- Guides the top of a 5.4 kg blade server in its bay's track as it slides in and out.
- Datum: x from the server's left face, y back from its bezel's face, z up from its underside. The release lever stands 3 mm ahead of the bezel, at y = -3.
- Sits on a flat steel roof at z = 178. The track's running face is at z = 180.7.
- Room along the roof: y 31 to 511.6, where the roof ends; screw heads stand in front of that.
- A removable cover has a flange on the roof from x = 38.5 to the right edge, up to z = 178.9. It must slide back 10 mm and leave to the right with the rail in place.
- Keys in the track need free space from x = 39 rightward, at y 104 to 124, 242 to 248 and 322 to 338.
- 50,000 a year. There is no paint line.

Only 2.7 mm lies between roof and track, and a cover flange has to pass through part of it. A solid strip out to x = 44 would block the cover, so I fold a shallow channel from 0.8 mm galvanised steel in a progressive die.

The middle lies on the roof and is spot welded there. On both sides the sheet steps up 1.9 mm into wings whose tops run at z = 180.7. The right wing reaches x = 44 over its first 57 mm and x = 39 behind that. It overhangs the cover's flange with 1.0 mm of air, so the cover slides out beneath it.

The rail is 465.6 long, from y = 46 nearly to the rear, so the blade is guided over most of its depth. The right wing is cut back to x = 39 from y = 103 to its rear end, so the track's keys pass it on the way in and stand clear once the blade is home. Three notches at the keys' places would clear them only at home: the wing behind them would reach 5 mm too far right, and its rear end would strike the first key with the blade still about 408 mm out. The cut starts 1 mm ahead of the first key, which keeps the 1 mm radius in its corner out of the key's space. The zinc coat is the finish.

CAD program (CadQuery, mm):

```python
"""Top rail."""

import math

import cadquery as cq

HEIGHT = 180.7
DEPTH = 517.6
NOSE = -3
REAR = NOSE + DEPTH
ROOF = 178
THIN = 0.8

low, high = ROOF + THIN / 2, HEIGHT - THIN / 2

# Shift of the skins' corners from the middle line at each bend
s = THIN / 2 * math.tan(math.atan2(high - low, 2) / 2)
upper = [
    (6, HEIGHT),
    (12 + s, HEIGHT),
    (14 + s, ROOF + THIN),
    (32 - s, ROOF + THIN),
    (34 - s, HEIGHT),
    (44, HEIGHT),
]
lower = [
    (6, HEIGHT - THIN),
    (12 - s, HEIGHT - THIN),
    (14 - s, ROOF),
    (32 + s, ROOF),
    (34 + s, HEIGHT - THIN),
    (44, HEIGHT - THIN),
]


def at_bend(edge):
    return 7 < edge.Center().x < 43


def inside(edge):
    return low < edge.Center().z < high


rail = (
    cq.Workplane("XZ", origin=(0, 46, 0))
    .polyline(upper + lower[::-1])
    .close()
    .extrude(46 - REAR + 3)
)

# Inner radius of one thickness at each bend, outer radius of two
rail = rail.edges("|Y").filter(lambda e: at_bend(e) and inside(e)).fillet(THIN)
rail = rail.edges("|Y").filter(lambda e: at_bend(e) and not inside(e)).fillet(2 * THIN)

# Way for the track's keys, open to the rear; the first key starts at y = 104
key_way = (
    cq.Workplane("XY", origin=(39, 103, HEIGHT - THIN))
    .box(46 - 39, REAR - 103, THIN, centered=False)
    .edges("|Z")
    .fillet(1)
)
rail = rail.cut(key_way)

result = rail
```
